This part lies between the outer cloth of a glove's back and a heating film, and keeps the film's hard components off the hand. Datum: middle of the cuff, x toward the thumb, y toward the fingertips, mm. The film is 48 by 50, centred on (4, 41), and is glued to the side facing the skin. Standing out of the film, away from the skin, are a thermostat 13.5 by 5.4 by 2.4 at (4, 41), a fuse 4 by 5 by 2 at (4, 47.4) and a potted joint 8 by 8 by 3 at (-2.5, 20). A 3 mm lead runs from the joint straight to the cuff. The outer cloth's edge is at y = 2 to 3. The film's cover needs 4 mm of cloth beside the film for its seam. The knuckle seams lie between y = 70 and 83. Between index and middle finger the outer cloth runs on as a tongue to about y = 116, and this part lines it to its end. Skin temperature is 41 °C at most. 30,000 a year.

The tallest component is 3 mm, so a 3 mm spacer knit swallows all of them and the film lies flat toward the hand. The knit also cushions and, beside the film, lets air through. It is die-cut, openings included, in one stroke. One window, 16 by 14 mm with 1.5 mm corners, takes thermostat and fuse together with at least 1 mm round them; two small windows would leave a strip of about a millimetre that tears. A slot 9 mm wide runs from the cuff edge up to y = 24.5. It clears the potted joint by 0.5 mm on each side and gives the lead its way out. The lower edge stops at y = 5, inside the outer cloth. The sides widen toward the knuckles and leave more than the 4 mm that the cover's seam needs beside the film.

The model, in build123d:

```python
"""Lining."""

import math
from collections import namedtuple
from build123d import *

LINING_T = 3
CAP_R = 10.4
BACK_ARC = 130  # degrees of the finger that its back covers
THUMB_EDGE, THUMB_SPREAD, THUMB_FOLD, THUMB_LEAN, THUMB_DROP = (38, 14), 27, 70, 12, 10
HEATER_L = 50
HEATER_AT = (4, 41)
THERMOSTAT = (13.5, 5.4, 2.4)
HEATER_POT = (8, 8, 3)
HEATER_LEAD_X = -2.5
LINING_START = 5
Digit = namedtuple("Digit", "root spread clips tip radius joints")
LONG_JOINTS = (("knuckle", 43, 70), ("middle joint", 91, 90), ("end joint", 123, 50))
DIGITS = {
    "index": Digit((22.5, 32), 8, 6, 148, CAP_R, LONG_JOINTS),
    "middle": Digit((4.5, 42), -3.5, 6, 148, CAP_R, LONG_JOINTS),
    "ring": Digit((-14.5, 35), -5, 6, 148, CAP_R, LONG_JOINTS),
    "little": Digit((-42, 32), -5, 4, 117, 9.6, (("knuckle", 41, 70), ("middle joint", 74, 90), ("end joint", 92, 50))),
    "thumb": Digit(THUMB_EDGE, THUMB_SPREAD, 4, 117, 12, (("knuckle", 58, 50), ("end joint", 90, 50))),
}


def sin(degrees):
    return math.sin(math.radians(degrees))


def outline(corners):
    """A face through corners (x, y) or (x, y, radius)."""
    with BuildSketch(mode=Mode.PRIVATE) as sketch:
        with BuildLine():
            Polyline(*[c[:2] for c in corners], close=True)
        make_face()
        for x, y, radius in (c for c in corners if len(c) == 3):
            fillet(sketch.vertices().sort_by_distance((x, y, 0))[0], radius)
    face = sketch.face()
    return face if face.normal_at().Z > 0 else -face


def both_sides(half):
    return [*half, *[(-c[0], *c[1:]) for c in reversed(half)]]


def rounded(w, h, r):
    return [(w / 2, -h / 2, r), (w / 2, h / 2, r), (-w / 2, h / 2, r), (-w / 2, -h / 2, r)]


Pattern = namedtuple("Pattern", "corners thickness wings holes", defaults=((), ()))


def wrapped(bend, t, share=1.0):
    """The move that takes the flat blank, so far into the bend, to its wrapped place."""
    centre = bend.start + Vector(0, 0, t + bend.radius if bend.angle > 0 else -bend.radius)
    turn = Location((0, 0, 0), bend.way.cross(Vector(0, 0, 1)), bend.angle * share)
    return Pos(centre) * turn * Pos(-centre - bend.way * bend.length * share)


def beyond(bend, near, far, reach=400):
    side = bend.way.cross(Vector(0, 0, 1)) * reach
    a, b = bend.start + bend.way * near, bend.start + bend.way * far
    return Face(Wire.make_polygon([a - side, a + side, b + side, b - side]))


def digit_place(name):
    """A digit's frame in the glove's: z along the digit, y out from its back."""
    digit = DIGITS[name]
    place = Pos(*digit.root) * Rot(0, 0, -digit.spread)
    if name == "thumb":
        place *= Rot(0, -THUMB_FOLD, 0) * Pos(THUMB_DROP, 0) * Rot(0, 0, -THUMB_LEAN)
    return place * Rot(-90, 0, 0)


def point(place, *at):
    return (place * Pos(*at)).position


def beside(name, x, along):
    """A point on the back of the hand, x from a finger's middle line."""
    return tuple(point(digit_place(name), x, 0, along))[:2]


def back_start(name):
    return DIGITS[name].joints[0][1] - 3


KNUCKLE_SIDE = CAP_R * sin(BACK_ARC / 2) + 0.5
KNUCKLES = [beside("index", KNUCKLE_SIDE, back_start("index")), beside("index", -KNUCKLE_SIDE, back_start("index")),
            (*beside("index", -KNUCKLE_SIDE, 84), 2), (*beside("middle", KNUCKLE_SIDE, 73), 2),  # the web between index and middle finger
            beside("middle", KNUCKLE_SIDE, back_start("middle")), beside("middle", -8.8, back_start("middle")),
            beside("ring", KNUCKLE_SIDE, back_start("ring")), beside("ring", -KNUCKLE_SIDE, back_start("ring")),
            beside("little", KNUCKLE_SIDE, back_start("little"))]
FILM_START, SLOT_HALF = HEATER_AT[1] - HEATER_L / 2, HEATER_POT[0] / 2 + 0.5
FUSE_AT = (HEATER_AT[0], HEATER_AT[1] + THERMOSTAT[1] + 1)
LEAD_SLOT = [(HEATER_LEAD_X + x, y) for x, y in both_sides([(-SLOT_HALF, LINING_START), (-SLOT_HALF, FILM_START + HEATER_POT[1] + 0.5)])]
CUT_OUT_WINDOW = [(HEATER_AT[0] + x, (HEATER_AT[1] + FUSE_AT[1]) / 2 + y, r) for x, y, r in rounded(16, 14, 1.5)]
LINING = Pattern(  # spacer knit; the heater's hard parts and its lead lie sunk in the window and the slot
    [(-24, LINING_START, 4), *LEAD_SLOT, (28, LINING_START, 4), (50, 56, 4), (48, 66, 3), *KNUCKLES[:-1], (-40, 68, 2)], LINING_T, holes=(CUT_OUT_WINDOW,))
pattern = LINING

t, blank = pattern.thickness, outline(pattern.corners)
for hole in pattern.holes:
    blank = (blank - outline(hole)).face()
up = Vector(0, 0, t)
with BuildPart(mode=Mode.PRIVATE) as piece:
    base = blank.cut(*[beyond(bends[0], 0, 400) for bends in pattern.wings]) if pattern.wings else blank
    if base.faces():
        extrude(base.faces(), t, dir=(0, 0, 1))
    for bends in pattern.wings:
        place = Location()
        for bend, following in zip(bends, [*bends[1:], None]):
            side, count, sections = bend.way.cross(Vector(0, 0, 1)), 8 * math.ceil(bend.length / 10), []
            for share in (k / count for k in range(count + 1)):
                middle = bend.start + bend.way * bend.length * share
                ends = blank.intersect(Edge.make_line(middle - side * 400, middle + side * 400)).vertices().sort_by(Axis(middle, side))
                a, b = Vector(ends[0]), Vector(ends[-1])
                sections.append(place * wrapped(bend, t, share) * Face(Wire.make_polygon([a, b, b + up, a + up])))
            for k in range(0, count, 8):
                loft(sections[k:k + 9])
            place *= wrapped(bend, t)
            for face in blank.cut(beyond(bend, -400, bend.length), *[beyond(following, 0, 400)] if following else []).faces():
                add(place * Solid.extrude(face, up))

result = piece.part
```
